This part joins the valves of a glass lifter's air circuit, at up to 73 kPa of vacuum; 200 are needed a year. The datum is the middle of its footprint on the box floor. Line A, at x = 11, meets reserve hoses at both y ends through G1/4 fittings with 16 mm hexagons, and serves a check valve (G1/4, 17 mm hexagon) and a vacuum switch (G1/8, 26 mm can) on top. Line B, at x = -9, starts at a filter on top (G1/4, 20 mm hexagon), whose 37 mm bowl reaches out towards +x. A solenoid valve, 44 mm long in y, joins the lines through 6 mm ducts at y = 10, each sealed by a 7 x 1.5 mm O-ring; its M4 screws are at (-9, 27) and (1, -7). Floor holes for M5 lie at (-19, ±36). A battery tray begins at x = -35.

Drilled passages in one block replace a chain of tees and hoses, each of them a possible leak. I mill it from 6061-T6 flat bar, 50 x 150 x 32 mm, which stays 10 mm clear of the battery tray.

Two parallel 8 mm galleries lie 16 mm up. Line A runs right through. Line B is drilled from the -y end and stops at y = 13, level with the far side of its duct; a screw plug closes its mouth. With 20 mm between them, the plug's 18 mm collar fits beside the fitting, and 6.8 mm of metal remains between the threads.

The parts on top stand in one row: filter at y = -54, check valve at -24, solenoid valve at 10, switch at 52. The bowl then passes beside the check valve. The duct seats are 1.2 mm deep and squeeze the O-rings by a fifth. The M5 holes from below are blind and miss line B by 3.5 mm.

The part in FreeCAD (millimetres):

```python
"""Manifold. One gallery joins the two reserves, the check valve and the pump's switch; the other comes from the filter. The solenoid valve bridges them."""

import FreeCAD as App
import Part
from FreeCAD import Vector

G14 = 13.16
G14_CORE = 11.8
G18 = 9.73
G18_CORE = 8.8
PIPE_BORE, PORT_DEEP = 8, 10
MANIFOLD, GALLERY_Z, RESERVE_GALLERY, CUP_GALLERY = (50, 150, 32), 16, 11, -9
FILTER_Y, CHECK_VALVE_Y, SOLENOID_Y, SWITCH_Y = -54, -24, 10, 52
DUCT_D, DUCT_SEAL_D, DUCT_SEAL_DEEP = 6, 10, 1.2
SOLENOID_SCREWS = [(CUP_GALLERY, 17), (CUP_GALLERY + 10, -17)]
SOLENOID_TAP = 8
MANIFOLD_SCREWS, MANIFOLD_TAP = [(-19, -36), (-19, 36)], 10

UP, DOWN = Vector(0, 0, 1), Vector(0, 0, -1)


def stepped_hole(start, direction, *steps):
    """Coaxial bores from one start point, each step a (diameter, depth)."""
    bores = [Part.makeCylinder(d / 2, depth, start, direction) for d, depth in steps]
    return bores[0].multiFuse(bores[1:]).removeSplitter()


wide, long, high = MANIFOLD
block = Part.makeBox(wide, long, high, Vector(-wide / 2, -long / 2, 0))

for x, s, depth in ((RESERVE_GALLERY, 1, long / 2), (RESERVE_GALLERY, -1, long / 2), (CUP_GALLERY, -1, long / 2 + SOLENOID_Y + DUCT_D / 2)):
    block = block.cut(stepped_hole(Vector(x, s * long / 2, GALLERY_Z), Vector(0, -s, 0),
                                   (PIPE_BORE, depth), (G14_CORE, PORT_DEEP + 3), (G14, PORT_DEEP)))
block = block.removeSplitter()

for x in (RESERVE_GALLERY, CUP_GALLERY):
    block = block.cut(stepped_hole(Vector(x, SOLENOID_Y, high), DOWN,
                                   (DUCT_D, high - GALLERY_Z), (DUCT_SEAL_D, DUCT_SEAL_DEEP)))

for x, y, d, core in ((CUP_GALLERY, FILTER_Y, G14, G14_CORE), (RESERVE_GALLERY, CHECK_VALVE_Y, G14, G14_CORE), (RESERVE_GALLERY, SWITCH_Y, G18, G18_CORE)):
    block = block.cut(stepped_hole(Vector(x, y, high), DOWN,
                                   (core, high - GALLERY_Z), (d, PORT_DEEP)))

for x, y in SOLENOID_SCREWS:
    block = block.cut(stepped_hole(Vector(x, SOLENOID_Y + y, high), DOWN,
                                   (3.3, SOLENOID_TAP + 2), (4, SOLENOID_TAP)))

for x, y in MANIFOLD_SCREWS:
    block = block.cut(stepped_hole(Vector(x, y, 0), UP,
                                   (4.2, MANIFOLD_TAP + 3), (5, MANIFOLD_TAP)))

result = block.removeSplitter()
Part.show(result)
```
